Two AA cells lying side by side in a toy's battery bay must be joined in series at one end. Their axes are 14.7 mm apart and 6.25 mm above the ledge that the contact stands on. One cell presents its pip; the other bears through a coil spring, 4.4 mm outside and 3.6 inside, which is soldered to the contact and pushes with about 5 N.

Plastic rails at the bay's end leave a slot 25.9 mm long and about 0.5 mm wide, open at the top. Midway between the cells, an opening of 4.2 × 1 mm leads down through the bay's floor, whose underside is 2.4 mm below the ledge. The contact must stay in when the cells are pulled out. It carries 0.45 A, at most 0.75 A, and must not rust in a child's room. 200,000 are needed a year.

At 200,000 a year a progressive die suits this part: 0.4 mm DC01 strip, nickel plated against rust and for a clean contact.

The plate is 25.7 mm wide, which leaves 0.1 mm at each edge in the rails, and 10.5 mm high, so it stands well past the cells' axes. Its lower corners are cut back by 0.6 mm over a height of 1.2 mm, to find the slot.

Two dimples, 0.7 mm high, lie on the cells' axes. One meets the pip. The other centres the spring, whose 3.6 mm inside clears the dimple's 3.2 mm foot. Both are alike, so either end can take the spring.

A 3.4 mm tag goes down through the floor and is bent over beneath it with an inside radius of 0.4 mm, one thickness. That locks the plate without a screw or glue. The tag also has a 1.5 mm hole.

The part in CadQuery (millimetres):

```python
"""Bridge contact. It stands on the ledge at y = 0, with y upward and z toward the cells."""

import math
import cadquery as cq

CELL_D = 14.5
CELL_PITCH = 14.7
CONTACT_T, CONTACT_W, CONTACT_H = 0.4, 11, 10.5
DIMPLE_D, DIMPLE_H = 1.8, 0.7  # it meets a cell's pip, or centres a spring
TAG_L, TAG_BEND = 5.5, 2.05  # the tag goes through the bay's floor, and is bent over under it
TAG_HALF = 1.7


def contact_half(cells):
    return (CONTACT_W + (cells - 1) * CELL_PITCH) / 2


def contact_plate(cells):
    """A plate for the bay's rails, with a lead-in at its lower corners and the root of its tag."""
    half = contact_half(cells)
    right = [
        (TAG_HALF, -TAG_BEND),
        (TAG_HALF, 0),
        (half - 0.6, 0),
        (half, 1.2),
        (half, CONTACT_H),
    ]
    left = [(-x, y) for x, y in reversed(right)]
    lower_corners = cq.selectors.BoxSelector((-half - 1, -1, -1), (half + 1, 2, 1))
    return (
        cq.Workplane("XY")
        .polyline(right + left)
        .close()
        .extrude(CONTACT_T)
        .edges("|Z")
        .edges(">Y")
        .fillet(1)
        .edges("|Z")
        .edges(lower_corners)
        .fillet(0.3)
    )


def dimples(cells):
    """The cones that raise the dimples, standing on z = 0."""
    x, y = (cells - 1) * CELL_PITCH / 2, CELL_D / 2 - 1
    cone = cq.Solid.makeCone(DIMPLE_D / 2 + DIMPLE_H, DIMPLE_D / 2, DIMPLE_H)
    return (
        cq.Workplane("XY")
        .pushPoints([(x, y), (-x, y)])
        .eachpoint(lambda loc: cone.moved(loc), useLocalCoordinates=True)
    )


def bent_tag():
    """The tag from its bend to its tip, with its hole."""
    inner, outer = CONTACT_T, 2 * CONTACT_T
    arc = 0.75 * math.pi * CONTACT_T  # the length of tag taken up by the bend
    hinge_y, hinge_z = -TAG_BEND, outer
    tip = hinge_z + TAG_L - TAG_BEND - arc
    s = math.sqrt(0.5)
    return (
        cq.Workplane("YZ")
        .moveTo(hinge_y, 0)
        .threePointArc((hinge_y - outer * s, hinge_z - outer * s), (hinge_y - outer, hinge_z))
        .lineTo(hinge_y - outer, tip)
        .lineTo(hinge_y - inner, tip)
        .lineTo(hinge_y - inner, hinge_z)
        .threePointArc((hinge_y - inner * s, hinge_z - inner * s), (hinge_y, CONTACT_T))
        .close()
        .extrude(TAG_HALF, both=True)
        .edges("|Y")
        .edges(">Z")
        .fillet(0.5)
        .faces("<Y")
        .workplane(origin=(0, 0, tip - 1.45))
        .hole(1.5)
    )


def contact(cells):
    """A contact with its tag bent over."""
    cones = dimples(cells)
    return (
        contact_plate(cells)
        .union(cones.translate((0, 0, CONTACT_T)))
        .cut(cones)
        .union(bent_tag())
    )


result = contact(2)
```
